The video antenna of a racing quadcopter must stay between the two rear propellers, through crashes, on a holder that needs no screws of its own.

Measure from the bottom plate's upper face, midway between the rear columns, y rearward:
- columns: plain round standoffs, 6 mm across, at (±15, 0), 22 mm tall, open from above during assembly
- bottom plate: ends in a round ear of 5.5 mm radius about each column
- overhead: a rotor arm at z = 22, with a nut and screw end hanging at (0, -3.7) down to z = 15.5
- propellers: 127 mm discs centred at (±77, 37)
- antenna: a thin stem to be lashed down near y = 28, and a lead up to 2 mm thick, held by a 2.5 mm cable tie
- knock: 20 N sideways at the free end

We make 500 a year. Tooling money is tight, and our printers cannot run flexible filament.

Holding on without screws and taking a 20 N knock both call for a part that gives, so I choose TPU. It is injection moulded, and every feature is shaped for a straight pull, which keeps slides out of the tool.

Two sleeves, 7.1 mm long, slide over the standoffs; a 2 mm band of 5.8 mm bore at the top of each grips the 6 mm diameter. Behind each sleeve a stilt reaches down 10.5 mm to the plate and sets the height, so the fitter pushes until it stops. Only friction resists upward movement, until the sleeves meet the rotor arm 4.4 mm higher.

The bridge between the sleeves bows rearward and passes 7.4 mm behind the hanging screw. From it a 4.4 mm thick tail runs back to y = 31 and rises to z = 26.6. The discs' inner edges are at x = ±13.5, so the tail's sides clear them by 11.3 mm in plan. That holds only at rest. Taken as a cantilever 21.8 mm long, 7.1 mm high and 4.4 mm thick, in TPU of about 50 MPa modulus, the tail works out at 27 mm of bend under the 20 N knock: it folds aside by more than its clearance. During such a knock the antenna does not stay between the propellers, and a turning one can cut it before the tail springs back. No pilot cuts the motors that fast, so the part must change before the tool is made: a strut 4 mm thick and 7 mm high has to run from each sleeve to the tail at y = 26, just ahead of the eye. Each strut is 31 mm long and takes about 30 N of push or pull, which alters its length by 30 × 31 / (50 × 28) = 0.7 mm. With the tail's own bend added, the free end then moves about 4 mm, well within the 11.3 mm. The struts suit the same straight pull and leave room for the cable tie.

A 2.4 mm eye takes the stem's lashing. The lead lies in a 2 mm wide groove on top, and a 3 mm notch underneath keeps the cable tie in place.

The part in build123d (millimetres):

```python
"""Antenna holder. Two sleeves on stilts, a bridge behind the rear arm's nut, and a tail that carries the antenna between the propellers.

The sleeves' lower ends lie on z = 0, which is 10.5 mm above the bottom plate's upper face; x and y are as in the brief.
"""

from build123d import *

COLUMN_X = 15
SLEEVE_BORE, SLEEVE_THROAT = 6.4, 6.1       # the sliding part narrows by its draft
SLEEVE_LEAD = 0.6                           # chamfer of the lower mouth
GRIP_D, GRIP_L = 5.8, 2                     # 15 to 35 N a pair to push on or pull off
HOLDER_LIFT, HOLDER_H, HOLDER_R = 10.5, 7.1, 4.3
STILT_W, STILT_T, STILT_DRAFT = 4.4, 2.4, 1   # a stilt behind each standoff sets that height from the bottom plate
BRIDGE_X, BRIDGE_Y, BRIDGE_T, BRIDGE_R = 11.5, 7.2, 4, 4
TAIL_T, TAIL_END, TAIL_H = 4.4, 31, 16.1
TAIL_STEP_Y, TAIL_CREST, TAIL_BROW_Y = 18, (18.6, 11.3), 26.5
TAIL_HEEL_Y, TAIL_NOSE_H = 18, 3.4          # underside
EYE_D, EYE_Y = 2.4, 28.5                    # the antenna's stem is lashed through it
GROOVE_W, GROOVE_DEPTH = 2, 1               # the antenna's lead lies in it
TIE_W, TIE_DEPTH, TIE_Y = 3, 1, 14          # notch under the tail for a 2.5 mm cable tie
SIDES = (-1, 1)


def both_sides(half):
    """The points of a right half, followed by those of the left half on the way back."""
    return [(x, y) for x, y, *_ in half] + [(-x, y) for x, y, *_ in reversed(half) if x]


def sleeve_bores(mouths, length):
    """The room in a pair of sleeves, from the plane of their lower mouths up: lead-in, sliding bore, ramp and gripping band."""
    bore, throat, grip = SLEEVE_BORE / 2, SLEEVE_THROAT / 2, GRIP_D / 2
    with BuildPart() as room:
        with BuildSketch(Plane.XZ):
            Polygon((0, 0), (bore + SLEEVE_LEAD, 0), (bore, SLEEVE_LEAD), (throat, length - GRIP_L - SLEEVE_LEAD),
                    (grip, length - GRIP_L), (grip, length), (0, length), align=None)
        revolve(axis=Axis.Z)
    return [mouths.location * Location((side * COLUMN_X, 0)) * room.part for side in SIDES]


brow = (TAIL_BROW_Y, TAIL_H)
with BuildPart() as holder:
    with BuildSketch():
        with BuildLine():
            FilletPolyline(*both_sides([(COLUMN_X, 0), (BRIDGE_X, BRIDGE_Y)]), radius=BRIDGE_R)
        trace(line_width=BRIDGE_T)
        with GridLocations(2 * COLUMN_X, 0, 2, 1):
            Circle(HOLDER_R)
    extrude(amount=HOLDER_H, dir=(0, 0, 1))
    with BuildSketch() as stilts:
        with Locations(*[(side * COLUMN_X, SLEEVE_BORE / 2 + SLEEVE_LEAD) for side in SIDES]):
            Rectangle(STILT_W, STILT_T, align=(Align.CENTER, Align.MIN))
    extrude(amount=HOLDER_H)
    extrude(stilts.sketch, -HOLDER_LIFT, taper=STILT_DRAFT)
    add(sleeve_bores(Plane.XY, HOLDER_H), mode=Mode.SUBTRACT)
    with BuildSketch(Plane.YZ):
        Polygon((BRIDGE_Y, 0), (TAIL_HEEL_Y, 0), (TAIL_END, TAIL_H - TAIL_NOSE_H), (TAIL_END, TAIL_H), brow,
                TAIL_CREST, (TAIL_STEP_Y, HOLDER_H), (BRIDGE_Y, HOLDER_H), align=None)
        with Locations((TIE_Y, 0)):
            Rectangle(TIE_W, 2 * TIE_DEPTH, mode=Mode.SUBTRACT)
    extrude(amount=TAIL_T / 2, both=True)
    with BuildSketch(Plane.YZ):
        Polygon((TAIL_STEP_Y, TAIL_CREST[1] - GROOVE_DEPTH), (TAIL_BROW_Y, TAIL_H - GROOVE_DEPTH), brow, (TAIL_STEP_Y, TAIL_H), align=None)
    extrude(amount=GROOVE_W / 2, both=True, mode=Mode.SUBTRACT)
    with Locations((0, EYE_Y, TAIL_H)):
        Hole(EYE_D / 2)

result = holder.part
```
